A spray head of roughly 0.12 kg hangs under the tip of each boom on a crop-spraying drone. You design the upright that carries it. Two per drone make 800 a year.

All depths are below the boom's axis. A two-part clamp with a 20 mm bore is open at the bottom, 60 mm deep. Three 1.2 mm motor leads enter the clamp through a 7 mm hole centred 23 mm deep and go down inside the upright; its end must not cover that hole. The head's cap has a 20.2 mm bore from 131 mm down to a shoulder at 144 mm, where the upright is glued in. A valve, 12 mm across and 36 mm long, is strapped to the upright's side, with its middle at 98 mm.

In a 3 g landing the head pulls with about 4 N, and it sometimes brushes through crops. It gets wet with chemicals.

A straight length of tube does everything here, so I saw it from 20 x 1 mm stock in 6061-T6, with no holes and no machining beyond one deburred edge. The 18 mm bore has ample room for the three leads. They bend over the upper end's inner edge, though, which the saw leaves sharp enough to cut their insulation, so I have it chamfered by 0.3 mm before the tube is painted.

The lower end stands on the cap's shoulder, with 13 mm in the glued bore. I stop the upper end 32 mm deep. That leaves more than 5 mm to the edge of the lead hole and 28 mm of grip in the clamp. The length is then 112 mm.

Strength is no concern: even 4 N sideways at the head, about 110 mm below the clamp, makes 0.44 N m, or 1.6 MPa on the tube's 270 mm³ section. The margin goes to knocks from the crop. Paint protects it from the chemicals.

The model, in CadQuery:

```python
"""Stem: the upright. Its lower end, 144 mm below the boom's axis, lies on z = 0, and z points up."""

import math
import cadquery as cq

TUBE_D, TUBE_WALL = 20, 1  # the stock tube's outside diameter and wall
DEBURR = 0.3  # chamfer on the upper inner edge, where the motor leads bend over it; cut before painting
BOOM_Z = 205
BOOM_RISE = 4.5
BOOM_L = 485
STEM_TOP = -32
HEAD_Z = 57
HEAD_H = 33
STEM_SEAT = 9


def sin(degrees):
    return math.sin(math.radians(degrees))


TIP_Z = BOOM_Z + BOOM_L * sin(BOOM_RISE)
STEM_L = round(TIP_Z + STEM_TOP - HEAD_Z - HEAD_H - STEM_SEAT)
outside = TUBE_D
bore = TUBE_D - 2 * TUBE_WALL
length = STEM_L

result = (
    cq.Workplane("XY")
    .circle(outside / 2)
    .circle(bore / 2)
    .extrude(length)
    .faces(">Z")
    .edges(cq.selectors.RadiusNthSelector(0))
    .chamfer(DEBURR)
)
```
